Please design the seal under the round cap that closes a robot's shoulder, where a motor sits. It keeps out dust and splashed water (IP54) at 0 to 40 °C, and is taken apart only for service. From the barrel's axis: the machined end face of the barrel runs from 98 to 114.9 mm radius. The cast cap is 113 mm in radius with a rim 5 mm wide, which widens to a solid pad of 17 mm radius round each screw. Four M5 screws stand on a 208 mm circle, 90° apart, each in a metal spacer of 10 mm outside diameter that holds the cap 2 mm off the face. There is no pressure inside. 200 a year.

The spacers fix the squeezed height at 2 mm, so the seal only has to be thicker than that and soft enough not to bow the cap. Closed-cell foam 3 mm thick is squeezed by a third and doesn't soak up water.

It is a flat ring, 113 mm in outer radius to match the cap and 12 mm wide. That covers the cap's 5 mm rim with room for misplacing it, and keeps the band on the barrel's face.

The screws stand at 104 mm radius, so their 10 mm spacers cut through the ring's inner edge. There I widen it to an eye of 9 mm radius, which leaves 4 mm of foam round the spacer, though the innermost 3 mm overhangs the face. The spacers are loose until the screws pass through them, so the screws are first put through the cap, and the spacers and the ring slipped onto them. The holes fit the spacers closely, and so hold the ring in place while the cap goes on. Laser-cutting from sheet needs no die.

The model, in FreeCAD:

```python
"""Cap gasket."""

import FreeCAD as App
import Part
from FreeCAD import Vector

GASKET_T = 3
CAP_PCD_2 = 208
CAP_2 = (113, 68, 14)
width = 12
d = 5
UP = Vector(0, 0, 1)


def ring(r):
    """Four discs on the cap's pitch circle."""
    disc = Part.makeCylinder(r, GASKET_T, Vector(CAP_PCD_2 / 2, 0, 0))
    return [disc.rotated(Vector(0, 0, 0), UP, 90 * k) for k in range(4)]


edge = Part.makeCylinder(CAP_2[0], GASKET_T)
holes = ring(d)

# the window leaves a round pad about each hole
window = Part.makeCylinder(CAP_2[0] - width, GASKET_T).cut(ring(d + 4))

result = edge.cut([window] + holes)
Part.show(result)
```
